If a palletizing robot's control fails, a lug on its turning part runs against this pin and must stop there, from either side, with the drive pushing at 17 kN. The lug can arrive at 163° a second, with 50 kg carried 2.1 m from the turning axis. The pin stands in an iron socket of Ø36, 55 mm deep, held by an M8 set screw from the side; above the socket's face the lug meets it between 70 and 110 mm up, through a polyurethane sleeve of 35 mm bore and 45 mm length. One for each of 200 robots a year, in a dusty hall.

The pin is a short cantilever. The lug pushes at about 90 mm above the socket: 17 kN × 90 mm = 1,530 N m, which is 340 MPa on Ø35.85. Mild steel would bend, so I take 42CrMo4 bar that is sold quenched and tempered; it needs no heat treatment after turning.

That covers the steady push, but not the blow. At 163° a second the 50 kg moves at 6 m/s and brings 900 J; with the arm's own mass I reckon on about 2,400 J. The pin yields at 38 kN (750 MPa), and even over the whole 7.5 mm of the sleeve's wall that takes under 300 J. So the pin bends in a runaway at full speed. There is no room for a shock absorber, as the lug has only 40 mm between the end of its working range and the pin. The pin itself can take the blow by bending, and is then replaced: bent fully, it resists with 82 kN at the lug's lower edge, 65 kN more than the drive's push, and uses up 2,400 J in 37 mm. But in a socket 55 mm deep that presses the iron at the mouth with 480 MPa, and it yields at about 250. So the pin reaches 110 mm down, which lowers the pressure to 160 MPa. I ask the base's designer to bore the socket 110 mm deep, and to end the hollow under it 55 mm lower, 120 mm below the socket's face; in a socket of 55 mm this pin would stand 55 mm too high. Then a loaded robot must be run against the stop at full speed, to show that the pin bends by some 28° without breaking. Until that run, it isn't certain that the pin stops the robot.

It stays a plain cylinder, 220 mm long: 110 in the socket and 110 above, level with the top of the sleeve. A shoulder or groove would only add a notch near the highest stress. With 0.15 mm of play it drops into the socket, and the sleeve grips it by stretching.

Both ends have a 2 mm chamfer, one to enter the socket and one to start the sleeve. Turned half from each end, it can go in either way up. Zinc plating keeps rust off.

CAD program (FreeCAD, mm):

```python
"""Stop pin."""

import FreeCAD as App
import Part
from FreeCAD import Vector

PILOT_PLAY = 0.15
STOP_PIN_D = 36
STOP_SOCKET = 110  # deep enough for the iron at its mouth to hold while the pin bends
STOP_HEIGHT = 110

pin = Part.makeCylinder((STOP_PIN_D - PILOT_PLAY) / 2, STOP_SOCKET + STOP_HEIGHT, Vector(0, 0, -STOP_SOCKET))
rims = [e for e in pin.Edges if isinstance(e.Curve, Part.Circle)]

result = pin.makeChamfer(2, rims)
Part.show(result)
```
